A soft bell needs eight inner springs. A string bends each one inward, and it must open the bell again by itself.

- Datum: the root screw's axis, on the seat. The seat is flat and 9.4 mm wide, with an M2 screw; the strip may start 3.4 mm inward of it.
- Bell's lining: an arc of 64 mm radius, centred 17.9 mm inward of the datum and 59 below. Angles count from its crown.
- Guides at 36, 48 and 60 degrees, 2.4 mm long, and an anchor at 72, 4 mm long, come on from the tip, and each needs a stop. They hold the string 10.5, 9.5, 7.5 and 6 mm under the strip.
- From the anchor's middle the strip runs straight for 12.5 mm: along the bell's lower edge, and for the last 1.2 mm past it, in a bed in the flap, a band glued inside that edge.
- Bend: 18 degrees inward in 0.45 s.
- String force: about 0.7 N at rest in the bell's curve, 1 N closed.
- Fresh water; 40 a year.

A hinge with a return spring would put a bearing in the water. A thin strip bends along its whole length and follows the bell, so I use 301 spring steel, 0.1 mm thick, laser cut and rolled.

To pull 0.7 N in the bell's curve, it is rolled to curl outward when free. The first arc, 12.3 mm long, is bent back by 39 degrees to fit. That is 0.0555 per mm; times half the thickness and 212 GPa (193, raised because so wide a strip bends as a plate), it gives 590 MPa at rest. The knee at the root is bent back by 18 degrees in 5.2 mm, or 0.06 per mm, and bears 640. Closing adds about 60: I estimate 650 in the arc and 700 in the knee, against a yield of 965.

The string's arm falls toward the tip, so the width falls too: 9, 8, 7, 6 and 5 mm. Each step is a shoulder of 1 mm radius, and it is also the stop for a guide or the anchor. Stress peaks there, so I would watch the shoulders in life tests.

The model shows the rib in place, where a knee of 12 mm radius leads from the flat root toward the arc. Rolled to that shape it would pull nothing at rest. It must be rolled with the knee at 43 mm radius and the arc curled outward: at 25.1 mm up to the first guide, then at 25.6, 26.4 and 27.4 mm up to the anchor. The last 12.5 mm stay straight. The end corners are rounded to 1 mm, so they don't cut the rubber.

The model, in build123d:

```python
"""Rib, drawn as it sits in the bell, not as it is rolled. The origin is the screw hole, on the underside."""

import math
from build123d import *

BELL_D, APEX_H, SEAM_H, DOME_R = 164, 140, 82, 67
BELL_WALL = 3  # Shore 00-10, about 56 kPa
LAP_T = 0.5
RIB_T = 0.1
RIB_TIP_L, RIB_CORNER = 12.5, 1  # past the anchor the strip runs straight, and its tip shows in the flap's face, just under the seam
RIB_WIDTHS, SHOULDER_R = (9, 8, 7, 6, 5), 1
BOND = 0.1  # film of silicone adhesive on ribs and flap
SEAT_H, KNEE_R, KNEE_ANGLE = 132, 12, 25
RIB_ROOT_R, RIB_SCREW_R = 29.6, 33
GUIDE_ANGLES = (36, 48, 60)
ANCHOR_ANGLE = 72
GUIDE_L = 2.4
SLOT_PLAY = 0.1
COLLAR_WALL = 0.6
ANCHOR_L = 4
M2_CLEAR = 2.2


def sin(angle):
    return math.sin(math.radians(angle))


def cos(angle):
    return math.cos(math.radians(angle))


DOME_H = APEX_H - DOME_R
CROWN_R = BELL_D / 2 - math.sqrt((DOME_R + LAP_T) ** 2 - (SEAM_H - DOME_H) ** 2)
LINING_R = DOME_R - BELL_WALL
RIB_R = LINING_R - BOND


def lining(angle, depth=0):
    """Radius and height of a point that lies so deep under the bell's inside."""
    return Vector(CROWN_R + (LINING_R - depth) * sin(angle), DOME_H + (LINING_R - depth) * cos(angle))


def strip(angle, depth=0):
    """Radius and height of a point that lies so deep under a rib's outer face."""
    return lining(angle, BOND + depth)


def upright(point):
    """A radius and height as a point in the plane XZ."""
    return Vector(point.X, 0, point.Y)


def section_plane(radius=0, height=0):
    """Draws in radius and height for a piece whose origin lies at the ones given."""
    return Plane((-radius, 0, -height), (1, 0, 0), (0, -1, 0))


def on_rib(angle):
    """The place of a guide or an anchor, on the rib's outer face; x runs toward the tip, and z outward."""
    return Pos(upright(strip(angle))) * Rot(0, angle, 0)


class Collar:
    """What a guide or an anchor shares with its rib and with the bell: it is threaded on from the tip until it meets its shoulder."""

    def __init__(self, angle, length, wide, narrow):
        self.angle, self.length, self.place = angle, length, on_rib(angle)
        self.width, self.slot = wide + 2 * COLLAR_WALL, narrow + 2 * SLOT_PLAY
        run = math.sqrt(SHOULDER_R**2 - (SHOULDER_R - (wide - narrow) / 2) ** 2)
        self.shoulder = Vector(-length / 2, wide / 2), Vector(run - length / 2, narrow / 2)


COLLARS = [Collar(*sizes) for sizes in zip((*GUIDE_ANGLES, ANCHOR_ANGLE), (GUIDE_L, GUIDE_L, GUIDE_L, ANCHOR_L), RIB_WIDTHS, RIB_WIDTHS[1:])]
KNEE_FLAT = (SEAT_H + RIB_T - KNEE_R * (1 - cos(KNEE_ANGLE)) - strip(KNEE_ANGLE).Y) / sin(KNEE_ANGLE)
KNEE_END = strip(KNEE_ANGLE) - Vector(cos(KNEE_ANGLE), -sin(KNEE_ANGLE)) * KNEE_FLAT
KNEE_CENTRE = KNEE_END - Vector(sin(KNEE_ANGLE), cos(KNEE_ANGLE)) * KNEE_R
RIB_TIP_RUN = Vector(cos(ANCHOR_ANGLE), -sin(ANCHOR_ANGLE)) * RIB_TIP_L

knee_way = Vector(sin(KNEE_ANGLE), cos(KNEE_ANGLE))
with BuildPart() as rib:
    with BuildSketch(section_plane(RIB_SCREW_R, SEAT_H)):
        with BuildLine():
            for depth in (0, RIB_T):
                knee_start, knee_end = KNEE_CENTRE + (0, KNEE_R - depth), KNEE_END - knee_way * depth
                Line((RIB_ROOT_R, knee_start.Y), knee_start)
                RadiusArc(knee_start, knee_end, KNEE_R - depth)
                Line(knee_end, strip(KNEE_ANGLE, depth))
                RadiusArc(strip(KNEE_ANGLE, depth), strip(ANCHOR_ANGLE, depth), RIB_R - depth)
                Line(strip(ANCHOR_ANGLE, depth), strip(ANCHOR_ANGLE, depth) + RIB_TIP_RUN)
            Line((RIB_ROOT_R, SEAT_H), (RIB_ROOT_R, SEAT_H + RIB_T))
            Line(strip(ANCHOR_ANGLE) + RIB_TIP_RUN, strip(ANCHOR_ANGLE, RIB_T) + RIB_TIP_RUN)
        make_face()
    extrude(amount=RIB_WIDTHS[0] / 2, both=True)
    for collar in COLLARS:
        start, end = collar.shoulder
        with BuildSketch(Pos(-RIB_SCREW_R, 0, -SEAT_H) * collar.place):
            with BuildLine():
                RadiusArc(start, end, -SHOULDER_R)
                Polyline(end, (DOME_R / 3, end.Y), (DOME_R / 3, collar.width), (start.X, collar.width), start)
            make_face()
            mirror(about=Plane.XZ)
        extrude(amount=DOME_R / 6, both=True, mode=Mode.SUBTRACT)
    across = rib.edges().filter_by(lambda edge: abs(edge.length - RIB_T) < RIB_T / 100).group_by(Axis.X)
    fillet([*across[0], *across[-1]], RIB_CORNER)
    Cylinder(M2_CLEAR / 2, 1, mode=Mode.SUBTRACT)

result = rib.part
```
